- Hangs under two cross-bars of a robot's frame and carries two electrical boxes and a valve.
- Datum: centre line, and the front cross-bar's middle; y to the rear, in mm. The bars' undersides are level with the tray's top.
- Cross-bars, 20 wide with M5 slot nuts, at y 0 and 349; fix at x ±60.
- Front box, up to 4 kg, on rubber mounts with M5 threads at x ±70, y −150 and −40. Its front is at y −170.
- Rear box, 4.2 mm tapping screws from below at x ±63, y 382 and 510. Its end is at y 520.
- Valve, M4 from above at x ±23, y 179.
- Room: 190 wide between two rails, and 16 deep above a painted cover.
- Jolts of 3 g. Hosed down. 100 a year.

The front box hangs 95 mm ahead of its bar. In a 3 g jolt it loads the tray with 4 × 3 × 9.81 × 0.095 = 11 N·m. A flat 2.66 mm sheet would carry that but shake. Bending both long edges down by 13 mm raises the second moment from about 290 to 2,900 mm⁴, and stress falls to roughly 43 MPa. The flanges stop 3 mm above the cover, because in the same jolt the tray's front end dips about 1.7 mm, 1.2 from bending between the bars and 0.5 from the overhang. Flanges 15.5 mm deep would be stiffer and dip only about 1 mm, but in a gap of 0.5 mm, so they would strike the paint.

The tray is 186 wide, which leaves 2 mm to each rail, and 789 long, so it reaches past both boxes. One laser-cut blank with two bends replaces a set of brackets. 5052 bends without cracking and resists the wash water under its paint.

The valve's screws come from above, so the tray has pressed-in M4 nuts there. All other places are plain clearance holes. The cut edges are broken by 0.3 mm, for hands and for the paint.

The part in FreeCAD (millimetres):

```python
"""Tray. y 0 lies 149 behind the front cross-bar's middle, and z 0 is the ground, 381 below the tray's top."""

import FreeCAD as App
import Part
from FreeCAD import Vector

SHEET = 2.66
EDGE_BREAK = 0.3  # on cut edges that a hand meets
COVER_Z = 365
RAIL_H = 16
FRAME_Z = COVER_Z + RAIL_H
HANGERS_Y = (-149, 200)
CONTROL_Y = -244
DRIVER_BOX_W, DRIVER_BOX_L, DRIVER_BOX_Y = 144, 146, 297
SIDES = (1, -1)
CLEAR = {3: 3.4, 4: 4.5, 5: 5.5, 6: 6.6, 8: 9, 10: 11}
CLINCH_HOLE = {4: 5.4, 5: 6.4, 6: 8.7}


def corners(w, h, x=0, y=0):
    return [(x + i * w / 2, y + j * h / 2) for i, j in ((1, 1), (-1, 1), (-1, -1), (1, -1))]


def both_sides(half):
    """A symmetric outline from its half on the plus side of the first coordinate."""
    return half + [(-p[0], *p[1:]) for p in reversed(half) if p[0]]


def holes(points, d):
    return [(x, y, d) for x, y in points]


TRAY_X, VALVE_Y = 93, 30
TRAY_FLANGE = 13  # it stops 3 above the cover, since the tray's front end dips 1.7 in a jolt
FLANGE_START, FLANGE_END = -335, 400
TRAY_SCREWS = [(s * 60, y) for s in SIDES for y in HANGERS_Y]
MOUNTS = corners(140, 110)
DRIVER_BOX_SCREWS = corners(DRIVER_BOX_W - 18, DRIVER_BOX_L - 18)
VALVE_SCREWS = [(23, 0), (-23, 0)]

# bent with an inside radius of one thickness
setback = 2 * SHEET
length = FLANGE_END - FLANGE_START
root_x, root_z = TRAY_X - setback, FRAME_Z - setback
relief_x = root_x - SHEET


def tray_top():
    """The top between its bends, with a relief at each end of a bend."""
    points = both_sides([
        (TRAY_X, -352),
        (TRAY_X, FLANGE_START - SHEET),
        (relief_x, FLANGE_START - SHEET),
        (relief_x, FLANGE_START),
        (root_x, FLANGE_START),
        (root_x, FLANGE_END),
        (relief_x, FLANGE_END),
        (relief_x, FLANGE_END + SHEET),
        (TRAY_X, FLANGE_END + SHEET),
        (TRAY_X, 437),
    ])
    wire = Part.makePolygon([Vector(x, y, FRAME_Z) for x, y in points + points[:1]])
    top = Part.Face(wire).extrude(Vector(0, 0, -SHEET))
    for y, r in ((-352, 6), (437, 16)):
        top = top.makeFillet(r, [
            e for e in top.Edges
            if abs(abs(e.CenterOfMass.x) - TRAY_X) < 0.01 and abs(e.CenterOfMass.y - y) < 0.01
        ])
    # the edges of the outline, on both faces; not those where a bend begins
    cut_edges = [e for e in top.Edges if e.BoundBox.ZLength < 1 and abs(e.Length - length) > 1]
    return top.makeChamfer(EDGE_BREAK, cut_edges)


def tray_flange():
    bottom = FRAME_Z - TRAY_FLANGE
    flange = Part.makeBox(SHEET, length, root_z - bottom, Vector(TRAY_X - SHEET, FLANGE_START, bottom))
    cut_edges = [e for e in flange.Edges if e.BoundBox.XLength < 1 and e.CenterOfMass.z < root_z - 0.1]
    return flange.makeChamfer(EDGE_BREAK, cut_edges)


def tray_bend():
    across = Part.Face(Part.makePolygon([
        Vector(root_x, FLANGE_START, FRAME_Z - SHEET),
        Vector(root_x, FLANGE_END, FRAME_Z - SHEET),
        Vector(root_x, FLANGE_END, FRAME_Z),
        Vector(root_x, FLANGE_START, FRAME_Z),
        Vector(root_x, FLANGE_START, FRAME_Z - SHEET),
    ]))
    return across.revolve(Vector(root_x, 0, root_z), Vector(0, 1, 0), 90)


# The cut edges are chamfered: the tray is too large to tumble, and is brushed as a blank.
side = [tray_bend(), tray_flange()]
other_side = [s.mirror(Vector(0, 0, 0), Vector(1, 0, 0)) for s in side]
tray = tray_top().multiFuse(side + other_side).removeSplitter()

spots = holes(TRAY_SCREWS + [(x, y + CONTROL_Y) for x, y in MOUNTS], CLEAR[5])
spots += holes([(x, y + DRIVER_BOX_Y) for x, y in DRIVER_BOX_SCREWS], CLEAR[4])
spots += holes([(x, y + VALVE_Y) for x, y in VALVE_SCREWS], CLINCH_HOLE[4])
drills = [Part.makeCylinder(d / 2, SHEET + 2, Vector(x, y, FRAME_Z - SHEET - 1)) for x, y, d in spots]

result = tray.cut(Part.makeCompound(drills))
Part.show(result)
```
